- Lifts one corner of a 13 g quadcopter, turning clockwise seen from above.
- Fits a plain 0.8 mm steel motor shaft. The shaft's end stands 3.2 mm above the fixed motor cap below.
- The owner pushes it on by hand and prises it off with a 0.5 mm fork that rests on that cap. It must not fly off in between.
- Thrust: at least 0.05 N at 45,000 rpm, from 0.2 mN m. Top speed is 47,000 rpm.
- The next rotor axes are 31.8 mm away at the same height; the storage lid is 7 mm above the cap.
- It hits walls and furniture.
- 200,000 a year, plus spares.

With axes 31.8 mm apart, a 30 mm diameter leaves 1.8 mm between tips. The propeller is moulded in PA6, which is tough enough for knocks in thin blades.

The two blades are up to 4.0 mm wide and mostly 0.6 to 0.75 mm thick, with 6 % camber and 18 mm pitch. The angle is held to 28° at the root. Both edges keep a 0.2 mm land where the mould parts. Thrust is estimated at 0.059 N at 45,000 rpm, still to be tested.

At top speed a 0.024 g blade centred at 8.1 mm pulls 4.7 N, or 4 MPa on the 1.2 mm² root.

The bore is 0.9 mm with three flats that close it to 0.76 mm. They crush onto the shaft for a grip meant to be 10 to 20 N. The bore is 2.6 mm deep and stops on the shaft's end, so the hub sits about 0.6 mm above the cap and the fork fits.

One nub on the hub's flank takes the gate; its twin balances it.

CAD program (CadQuery, mm):

```python
"""Clockwise propeller; z = 0 is the hub's underside, 0.6 above the motor cap."""

import math
import cadquery as cq

LEAD_IN = 0.3  # at the mouths of bores
PROP_D = 30.0
HUB_D, HUB_H, HUB_DOME = 2.9, 3.4, 1.3
HUB_ROUND = 0.3
NUB_D, NUB_OUT = 0.7, 0.4  # on both flanks of the hub: one takes the gate, the other balances it
HUB_BORE, HUB_BORE_DEPTH = 0.9, 2.6  # its floor stops on the shaft's end
HUB_GRIP = 0.76  # inside three crush flats, which flow into the room between them: 10 to 20 N on or off
BLADE_Z = 1.4  # blade axis above the hub's underside
BLADE_PITCH, BLADE_STEEPEST = 18, 28  # advance in a turn, and the angle that the root keeps to
BLADE_CAMBER = 0.06  # of the width
BLADE_EDGE = 0.2  # land along both edges, in which the mould parts
FOIL = [(0.06, 0.6), (0.3, 1), (0.7, 0.8)]  # round nose and long tail: share of the width behind the leading edge, and of the swelling there
BLADE = [(0.8, 1.6, 0.8), (2.0, 2.0, 0.75), (3.8, 2.9, 0.7), (5.5, 3.5, 0.65), (7.2, 3.9, 0.62), (9.0, 4.0, 0.6),
         (10.8, 3.8, 0.6), (12.4, 3.2, 0.6), (13.6, 2.4, 0.55), (14.4, 1.5, 0.5), (14.8, 0.9, 0.42), (PROP_D / 2, 0.3, 0.35)]


def blade_slope(radius):
    """Rise of the chord for each millimetre of width."""
    return min(BLADE_PITCH / (2 * math.pi * radius), math.tan(math.radians(BLADE_STEEPEST)))


def mean_line(radius, width, share, hand):
    """A point in the middle of a blade's section, that share of the width behind the leading edge."""
    ahead = width * (0.5 - share)
    return cq.Vector(radius, hand * ahead, BLADE_Z + ahead * blade_slope(radius) + 4 * BLADE_CAMBER * width * share * (1 - share))


def blade(hand):
    """One thin, twisted, cambered blade along +x; hand 1 leads toward +y and turns anticlockwise."""
    foil, sections = [(0, 0), *FOIL, (1, 0)], []
    steps = [math.sqrt(share) for share, _ in foil]
    for radius, width, thick in BLADE:
        lower, upper = (
            [mean_line(radius, width, share, hand) + cq.Vector(0, 0, side * (BLADE_EDGE + swell * (thick - BLADE_EDGE)) / 2)
             for share, swell in foil]
            for side in (-1, 1)
        )
        sections.append(cq.Wire.assembleEdges([
            cq.Edge.makeSpline(lower, parameters=steps),
            cq.Edge.makeLine(lower[-1], upper[-1]),
            cq.Edge.makeSpline(upper, parameters=steps),
            cq.Edge.makeLine(upper[0], lower[0]),
        ]))
    return cq.Workplane(obj=cq.Solid.makeLoft(sections))


hand = -1

wing = blade(hand)
hub = (
    cq.Workplane("XZ")
    .lineTo(HUB_D / 2 - HUB_ROUND, 0)
    .tangentArcPoint((HUB_D / 2, HUB_ROUND), relative=False)
    .lineTo(HUB_D / 2, HUB_H - HUB_DOME)
    .tangentArcPoint((HUB_D / 2 - HUB_DOME, HUB_H), relative=False)
    .lineTo(0, HUB_H)
    .close()
    .revolve(360, (0, 0), (0, 1))
    .rotate((0, 0, 0), (0, 0, 1), 60)
)
nubs = cq.Workplane("XZ", origin=(0, 0, BLADE_Z)).circle(NUB_D / 2).extrude(HUB_D / 2 + NUB_OUT, both=True)
grip_y = HUB_GRIP * math.sin(math.radians(60))
flats = (
    cq.Workplane("XY")
    .polyline([(HUB_GRIP, 0), (-HUB_GRIP / 2, grip_y), (-HUB_GRIP / 2, -grip_y)])
    .close()
    .extrude(HUB_BORE_DEPTH)
)
bore = cq.Workplane("XY").circle(HUB_BORE / 2).extrude(HUB_BORE_DEPTH).intersect(flats)
lead_in = cq.Workplane(obj=cq.Solid.makeCone(HUB_BORE / 2 + 0.15, HUB_GRIP / 2 - 0.02, LEAD_IN))

result = (
    hub.union(nubs)
    .union(wing)
    .union(wing.rotate((0, 0, 0), (0, 0, 1), 180))
    .cut(bore)
    .cut(lead_in)
)
```
